The front half of a toy kitten's head, 103 mm wide and 87 mm high, is its face and lands on the floor in a headstand. Datum: middle of the seam with the rear shell, 49.3 mm below its top, x forward, z up; the seam leans 8 degrees forward. Screws come from behind at y ±15.6, z 39.8 and y ±35, z -18.3; there the rear shell's seats, 1.8 mm thick under the screw heads, meet this shell at x 8 and 12. Eyes of 28.6 mm with 4 mm pegs sit at y ±24.8, z 6. An oval nose, 6.8 by 5.8 mm, at z -5.6 has a flange behind x 50. Both shells trap the ears, whose roots of 35 by 25 mm, with flanges of 39 by 29 mm inside the wall, at y ±38, z 29.6, point outward and 43 degrees up, and a neck plate 1.6 mm thick and 59 mm wide at z -19.2. They also hold an infrared receiver in the top of the seam, a 4.2 mm dome with a 5.8 mm flange from z 46.2. Below, the head is open for neck and wires, 51 mm wide and as far forward as x 23.8. An ear may be pulled with 90 N. Yearly need: 100,000.

Everything in this shell is laid along one direction, forward, so that a plain two-part mould can make it. It is ABS with a 2 mm wall.

Each eye drops into a round seat with a sloping floor 1.6 mm thick; a 4.1 mm hole takes its peg. Seat and eye taper opposite ways, so the play round the eye is 0.25 mm level with the floor's middle, but only 0.03 mm at the floor's outer edge and about 0.5 mm beside the nose. The nose goes in from inside, and its flange is larger than the hole, so it can't be pulled out forward.

Four bosses of 5.2 mm take 2.6 mm thread-forming screws in 2.08 mm pilots, and 1.2 mm webs tie them to the wall. Two notched ribs stand behind each ear's root and keep its flange up against the wall when the ear is pushed. When it is pulled, the flange bears on the wall round the ear's opening. It overlaps the wall by about 2 mm along some 90 mm, so 90 N press on it with only 0.5 N/mm². The ear is flexible, though, and a pull test must still show that its flange doesn't fold and slip out. Two more ribs, at y ±27.6, are slotted for the neck plate. The slots taper toward their ends, so the plate slides in easily and ends up snug. A step 1.3 mm deep round the rim receives the rear shell's lip.

The part in build123d (millimetres):

```python
"""Face shell."""

import math
from bisect import bisect
from functools import cache
from itertools import accumulate
from build123d import *

WALL = 2  # both shells of the head
THIN_WALL = 1.6  # floors of the eyes' seats, and the neck plate
DRAFT, LEAST_DRAFT = 0.75, 0.55
LIP_HEIGHT = 1.2  # locates two shells on each other
LIP_PLAY = 0.1
SHELL_PILOT = 2.08
SHELL_BOSS = 5.2
RIB = 1.2
HEAD_AT = (43.2, 0, 60)
SEAM_LEAN = 8
FACE_ROWS = [
    (0, -51.6, 51.6, -37.7, 49.3, 0, 2, 2),
    (8, -51.3, 51.3, -37.5, 49, 0, 2, 2),
    (21.5, -50.3, 50.3, -36.6, 45.5, -5.5, 1.9, 2.25),
    (34.5, -42.2, 42.2, -35, 36, -11.5, 1.9, 2.2),
    (46.5, -30.6, 30.6, -32.5, 18.5, -14, 2, 2),
    (54.5, -19, 19, -22, -4, -14, 2, 2),
    (54.5, 0, 0, -14, -14, -14, 2, 2),
]
BACK_ROWS = [  # x runs backward
    (0, -51.6, 51.6, -37.7, 49.3, 0, 2, 2),
    (6, -51.3, 51.3, -37.4, 49.1, 0, 2, 2),
    (16.5, -46, 46, -31, 48, 6.5, 1.8, 2),
    (26.5, -39.8, 39.8, -21.5, 44, 9.5, 1.9, 2),
    (35.5, -27.5, 27.5, -8, 37, 12, 2, 2),
    (41.5, -10, 10, 7, 26, 16, 2, 2),
    (41.5, 0, 0, 16, 16, 16, 2, 2),
]
HEAD_SCREWS = [(15.6, 39.8, 8), (35, -18.3, 12)]  # y to each side, z, x where the two shells meet
EYE_Y, EYE_Z, EYE_D, EYE_PLAY = 24.8, 6, 28.6, 0.25
EYE_FLOOR_X, EYE_FLOOR_NORMAL, EYE_PEG = 41.9, (0.87, 0.46, 0.19), 4
NOSE_Z = -5.6
NOSE_SIZE = (6.8, 5.8)
NOSE_FLOOR = 50
RECEIVER_D = 4.2
RECEIVER_FLANGE = 5.8
RECEIVER_FOOT = 46.2
THROAT_Z, THROAT_WIDTH, THROAT_REACH = -30, 51, {1: 28, -1: 22.5}  # the head's opening below; its reach forward (1) and backward (-1)
NECK_Z, NECK_X, NECK_WING, NECK_RIB_Y = 40, 40.5, (22, 59), 27.6
EAR_Y, EAR_Z, EAR_RISE, EAR_YAW = 38, 29.6, 43, 6
EAR_ROWS = [  # x runs out to the tip, z is forward
    (-7.5, -17.7, 17.6, -17.8, 7.3, 0.4, 2, 2.8),
    (3, -17.2, 16.2, -16.8, 6.7, -0.5, 2, 2.8),
    (14, -10.5, 10.5, -15, 2.6, -3.4, 2, 2.6),
    (22, -5.2, 3.4, -10.8, -2.8, -6.6, 2, 2.3),
    (22, -0.9, -0.9, -6.6, -6.6, -6.6, 2, 2.3),
]
EAR_FLANGE, EAR_FLANGE_RISE = (-20, 18.7, -20, 9), 12  # y0, y1, z0, z1 at the root; the head's wall caps it below that height
EAR_RIB_Y, EAR_PLAY = 7, 0.15  # the root stands on two ribs of each shell


def tan(angle):
    return math.tan(math.radians(angle))


def polar(radius, angle, centre=(0, 0)):
    return centre[0] + radius * math.cos(math.radians(angle)), centre[1] + radius * math.sin(math.radians(angle))


X, Y, Z = Vector(1, 0, 0), Vector(0, 1, 0), Vector(0, 0, 1)
FAR = 200


def through(rows, count=600):
    """Rows at fine steps along the cubic B-spline that has the given ones as its control points."""
    spans = len(rows) - 3
    knots, out = [0] * 3 + list(range(spans + 1)) + [spans] * 3, []
    for i in range(count + 1):
        t = spans * i / count
        k = min(int(t), spans - 1)
        near = list(rows[k:k + 4])
        for level in (1, 2, 3):
            for j in range(3, level - 1, -1):
                share = (t - knots[k + j]) / (knots[k + j + 4 - level] - knots[k + j])
                near[j] = [a + (b - a) * share for a, b in zip(near[j - 1], near[j])]
        out.append(near[3])
    return out


def inside(fine, wall):
    """The rows of the room that a wall of that thickness leaves."""
    xs, out = [r[0] for r in fine], []
    closed = [fine[i][2] - fine[i][1] < 1e-6 for i in (0, -1)]
    first, last = xs[0] + wall * closed[0], xs[-1] - wall * closed[1]
    for row in fine:
        x = first + (last - first) * (row[0] - xs[0]) / (xs[-1] - xs[0])
        near = [(r, math.sqrt(max(wall ** 2 - (r[0] - x) ** 2, 0))) for r in fine[bisect(xs, x - wall - 1e-9):bisect(xs, x + wall + 1e-9)]]
        y0, z0 = (max(r[i] + w for r, w in near) for i in (1, 3))
        y1, z1 = (min(r[i] - w for r, w in near) for i in (2, 4))
        here = fine[min(bisect(xs, x), len(fine) - 1)]
        out.append([x, y0, y1, z0, z1, min(max(here[5], z0 + (z1 - z0) / 8), z1 - (z1 - z0) / 8), *here[6:]])
    return out


def stations(rows, count, wall=0):
    """Rows at even steps along the outline; a closed end stops at a speck."""
    fine = inside(through(rows), wall) if wall else through(rows)
    fine = [r for r in fine if min(r[2] - r[1], r[4] - r[3]) > (2.4 if wall else 0.8)]
    run = [0, *accumulate(math.hypot(b[0] - a[0], math.dist(a[1:5], b[1:5]) / 2) for a, b in zip(fine, fine[1:]))]
    spots = [(min(bisect(run, s := run[-1] * k / (count - 1)), len(run) - 1), s) for k in range(count)]
    return [[a + (b - a) * (s - run[i - 1]) / (run[i] - run[i - 1]) for a, b in zip(fine[i - 1], fine[i])] for i, s in spots]


def form(rows, place, wall=0, count=24, around=36, reach=None, start=97):
    """A smooth solid through the rows, or with wall the room inside it. place gives each point its place; reach changes its distance from the section's middle."""
    sections = []
    for x, y0, y1, z0, z1, mid, below, above in stations(rows, count, wall):
        points = []
        for k in range(around):
            c, s = polar(1, angle := start + 360 * k / around)
            full = above if s > 0 else below
            size = (abs(c) ** full + abs(s) ** full) ** (-1 / full)
            y, z = size * c * (y1 - y0) / 2, size * s * (z1 - mid if s > 0 else mid - z0)
            grow = reach(x, y, z, angle) if reach else 1
            points.append(place(x, (y0 + y1) / 2 + y * grow, mid + z * grow))
        sections.append(Wire([Edge.make_spline(points, periodic=True, parameters=list(range(around + 1)))]))
    return Solid.make_loft(sections)


@cache
def head_form(way, wall=0):
    """The face (way 1) or the back of the head (-1); the room reaches past the seam."""
    rows = FACE_ROWS if way > 0 else BACK_ROWS
    rows = [(-LIP_HEIGHT - 0.5, *rows[0][1:]), *rows[1:]] if wall else rows
    return form(rows, lambda x, y, z: (way * x + z * tan(SEAM_LEAN), y, z), wall, count=28, start=277)


def grown(rows, by):
    return [r if r[1] == r[2] else (r[0], r[1] - by, r[2] + by, r[3] - by, r[4] + by, *r[5:]) for r in rows]


def peg(at, along, d, length, draft=0):
    """A round post or pin of diameter d at its start; it grows by the draft, or shrinks if that is negative."""
    plane = Plane(Vector(at), z_dir=Vector(along))
    return Solid.make_cone(d / 2, d / 2 + length * tan(draft), length, plane) if draft else Solid.make_cylinder(d / 2, length, plane)


def pilot(at, along, d, depth):
    """The hole for a thread-forming screw."""
    return peg(at, along, d, depth, -LEAST_DRAFT)


def block(at, along, across, size, length, draft=0, corner=0):
    """The same with four sides: size[0] lies across."""
    at, along, grow = Vector(at), Vector(along).normalized(), length * tan(max(draft, 0))
    with BuildPart() as part:
        with BuildSketch(Plane(at + along * length, across, -along) if grow else Plane(at, across, along)):
            wide = (size[0] + 2 * grow, size[1] + 2 * grow)
            RectangleRounded(*wide, corner + grow) if corner else Rectangle(*wide)
        extrude(amount=length, taper=abs(draft))
    return part.part.solid()


def beyond(plane):
    """All that lies on the side that the plane faces."""
    return Solid.make_box(2 * FAR, 2 * FAR, FAR, plane.shift_origin(plane.origin - (plane.x_dir + plane.y_dir) * FAR))


def lip(rim, inset, start, reach):
    """A prism on the outline of a shell's rim, set in from it."""
    wire, normal, middle, points = rim.outer_wire(), rim.normal_at(), rim.center(), []
    for k in range(96):
        at, across = wire.position_at(k / 96), wire.tangent_at(k / 96).cross(normal)
        points.append(at + across * math.copysign(inset, across.dot(middle - at)) + start)
    return Solid.extrude(Face(Wire([Edge.make_spline(points, periodic=True)])), reach - start)


def shell(outside, room):
    """A moulding: its outside form less the room that the core leaves."""
    with BuildPart() as part:
        add(outside)
        add(room, mode=Mode.SUBTRACT)
    return part.part


SEAM = Plane((0, 0, 0), Y, (1, 0, -tan(SEAM_LEAN)))
EAR = Plane((EAR_Z * tan(SEAM_LEAN), EAR_Y, EAR_Z), (0, *polar(1, EAR_RISE)), X).location * Rot(EAR_YAW, 0, 0)
EYE_FLOOR = Plane((EYE_FLOOR_X, EYE_Y, EYE_Z), z_dir=EYE_FLOOR_NORMAL)
HEAD_POSTS = [(x, side * y, z) for y, z, x in HEAD_SCREWS for side in (1, -1)]
RECEIVER_AT = Vector((RECEIVER_FOOT + 1) * tan(SEAM_LEAN), 0, RECEIVER_FOOT)


def paired(left):
    return [left, left.mirror(Plane.XZ)]


def ear_form(rows):
    return form(rows, Vector, count=18, around=32, start=200)


def head_rim():
    return head_form(1).faces().filter_by(GeomType.PLANE).sort_by(SortBy.AREA)[-1]


def head_room(way):
    # What both shells have inside: seats for ears, receiver and neck plate, and the throat
    start, ear_foot = -way * 8, EAR_ROWS[0][0]
    plate = Vector(NECK_X, 0, NECK_Z + THIN_WALL / 2) - Vector(HEAD_AT)
    with BuildPart() as room:
        add(head_form(way, WALL))
        ribs, reach = [], way * EAR_FLANGE[3 if way > 0 else 2] + EAR_PLAY + 2
        notch = EAR * block((ear_foot + EAR_FLANGE_RISE / 2, 0, -2 * way), Z * way, X, (EAR_FLANGE_RISE + 0.1 + 2 * reach * tan(0.5), 4 * EAR_RIB_Y), reach, -0.5)
        for across in (EAR_RIB_Y, -EAR_RIB_Y):
            at = (EAR * Pos(ear_foot + 3.5, across, 0)).position
            ribs += paired(block(at + X * start, X * way, (0, *polar(1, EAR_RISE)), (13, RIB), 50, 0.5) - notch)
        ribs += paired(block((start, NECK_RIB_Y, plate.Z - 8), X * way, Z, (22, RIB), 62, 0.5))
        ribs.append(block(RECEIVER_AT + Vector(start, 0, 2), X * way, Z, (8, RIB), 45, 0.5))
        add([rib & beyond(SEAM if way > 0 else SEAM.reverse()) for rib in ribs], mode=Mode.SUBTRACT)
        if way > 0:
            add(lip(head_rim(), (WALL - LIP_PLAY) / 2, -X, X * (LIP_HEIGHT + LIP_PLAY)))
        add(paired(EAR * ear_form(grown(EAR_ROWS, EAR_PLAY))))
        add(block(plate - X * way * 2, X * way, Z, (THIN_WALL + 0.28, 2 * NECK_RIB_Y + 3), NECK_WING[0] / 2 + 2.15, -0.5))
        add(peg(RECEIVER_AT - Z * 4, Z, RECEIVER_D + 0.1, 10))
        add(peg(RECEIVER_AT - Z * 0.05, Z, RECEIVER_FLANGE + 0.3, 1.1))
        with BuildSketch(Plane.XY.offset(THROAT_Z - 12)):
            with Locations((THROAT_Z * tan(SEAM_LEAN), 0)):
                Ellipse(THROAT_REACH[way], THROAT_WIDTH / 2)
        extrude(amount=22)
    return room.part


def eye_seat(d, draft, sunk=0):
    return peg((EYE_FLOOR_X - 15, EYE_Y, EYE_Z), X, d - 30 * tan(draft), 35, draft) & beyond(EYE_FLOOR.offset(-sunk))


def nose_outline(x, grow):
    with BuildSketch(Plane.YZ.offset(x)) as outline:
        with Locations((0, NOSE_Z)):
            Ellipse(NOSE_SIZE[0] / 2 + grow, NOSE_SIZE[1] / 2 + grow)
    return outline.sketch


@cache
def face_shell():
    with BuildPart() as outside:
        add(head_form(1))
        add(paired(eye_seat(EYE_D + 2 * EYE_PLAY, DRAFT)), mode=Mode.SUBTRACT)
        add(paired(peg((EYE_FLOOR_X - 6, EYE_Y, EYE_Z), X, EYE_PEG + 0.1, 10)), mode=Mode.SUBTRACT)
    with BuildPart() as room:
        add(head_room(1))
        add(paired(eye_seat(EYE_D + 3.4, DRAFT, THIN_WALL)), mode=Mode.SUBTRACT)
        add(peg((NOSE_FLOOR, 0, NOSE_Z), X, NOSE_SIZE[0] + 4, 5, DRAFT), mode=Mode.SUBTRACT)
        extrude(nose_outline(NOSE_FLOOR - 1, 0.12), 8)
        for x, y, z in HEAD_POSTS:
            add(peg((x, y, z), X, SHELL_BOSS, 35, 0.5), mode=Mode.SUBTRACT)
            add(block(Vector(x + 1, y, z) + Vector(0, y, z).normalized() * 6, X, (0, y, z), (9, RIB), 30, 0.5), mode=Mode.SUBTRACT)
            add(pilot((x, y, z), X, SHELL_PILOT, 16))
    return outside.part, room.part


result = shell(*face_shell())
```
